The motor of a small servo drives this wheel, the first of four gear stages.
- Motor pinion: brass, 10 teeth, module 0.3, profile shift +0.4, 9.15 mm from the wheel's axis.
- The wheel sits on a steel pinion's serrated spigot, 3.58 mm across, and passes its torque on to it.
- Torque 26 mN m at stall; speed 3,370 rpm. It runs in grease.
- Height, from the wheel's underside: the housing lies 0.2 below, and the next wheel begins 1.4 above.
- It turns in a round recess 15.9 mm across.
- 500,000 a year. The available hobs are modules 0.3 and 0.4.

The centres fix the teeth: 2 x 9.15 / 0.3 = 61, less the pinion's 10, gives 51. A profile shift of -0.4 balances the pinion's. The wheel is then 15.66 mm over its tips and clears the recess by 0.12 mm all round.

The load is light. 26 mN m on a 15.3 mm pitch circle is 3.4 N, which puts under 40 MPa on the roots of a 1.0 mm face. So a flat disc will do, and 1.0 mm leaves 0.4 mm to the wheel above.

A flat disc can be blanked from strip, with no turning. The bore is finished to 3.5 mm and the teeth are hobbed. C45 steel gives the brass pinion an unlike partner, which wears better than brass on brass. The spigot presses in 0.08 mm tight, and its serrations bite into the bore.

The model, in FreeCAD:

```python
"""First wheel."""

import math
import FreeCAD as App
import Part
from FreeCAD import Vector

PRESSURE_ANGLE, BACKLASH = 20, 0.02
FIRST_WHEEL = (0.3, 51, -0.4)
SMALL_SEAT_D = 3.5
FIRST_T = 1.0


def polar(radius, angle):
    return Vector(radius * math.cos(angle), radius * math.sin(angle), 0)


def tip_d(gear):
    module, teeth, shift = gear
    return module * (teeth + 2 + 2 * shift)


def root_d(gear):
    module, teeth, shift = gear
    return module * (teeth - 2.5 + 2 * shift)


def root_fillet(start, bottom, end):
    """The curve from flank to flank through the bottom of the gap."""
    reach = 1.4 * start.distanceToPoint(bottom) / 3
    first = start + Vector(-1, 0.15, 0).normalize() * reach
    last = end - Vector(1, 0.15, 0).normalize() * reach
    middle = bottom * 2 - (first + last) * 0.5  # puts the curve's midpoint on the bottom
    curve = Part.BSplineCurve()
    curve.buildFromPolesMultsKnots([start, first, middle, last, end], [4, 1, 4], [0, 1, 2], False, 3)
    return curve.toShape()


def tooth_gaps(gear):
    """What the hob takes from a blank: a ring with the gaps between involute teeth, the first tooth on +x."""
    module, teeth, shift = gear
    alpha, pitch = math.radians(PRESSURE_ANGLE), 2 * math.pi / teeth
    base, root, rim = module * teeth / 2 * math.cos(alpha), root_d(gear) / 2, tip_d(gear) / 2 + 0.02
    involute = lambda a: math.tan(a) - a
    half_gap = lambda r: (math.pi / 2 - 2 * shift * math.tan(alpha) + BACKLASH / module) / teeth - involute(alpha) + involute(math.acos(min(base / r, 1)))
    foot = root + 0.35 * module  # where the flank runs into the root's fillet
    radii = [foot + (rim - foot) * f for f in (0, 0.15, 0.35, 0.65, 1)]
    flanks = []
    for side in (-1, 1):
        flank = Part.BSplineCurve()
        flank.interpolate([polar(r, side * half_gap(r)) for r in radii])
        flanks.append(flank.toShape())
    gap = [
        Part.LineSegment(polar(rim, half_gap(rim) - pitch), polar(rim, -half_gap(rim))).toShape(),
        flanks[0],
        root_fillet(polar(foot, -half_gap(foot)), Vector(root, 0, 0), polar(foot, half_gap(foot))),
        flanks[1],
    ]
    edges = [edge.rotated(Vector(0, 0, 0), Vector(0, 0, 1), (k + 0.5) * 360 / teeth) for k in range(teeth) for edge in gap]
    return Part.makeFace([Part.Wire([Part.makeCircle(rim + 1)]), Part.Wire(edges)], "Part::FaceMakerBullseye")


wheel = Part.makeCylinder(tip_d(FIRST_WHEEL) / 2, FIRST_T)
wheel = wheel.cut(Part.makeCylinder(SMALL_SEAT_D / 2, FIRST_T))
# turned by half a pitch, so that the rim's seam falls in a gap
wheel = wheel.rotated(Vector(0, 0, 0), Vector(0, 0, 1), 180 / FIRST_WHEEL[1])
wheel = wheel.cut(tooth_gaps(FIRST_WHEEL).extrude(Vector(0, 0, FIRST_T)))

result = wheel
Part.show(result)
```
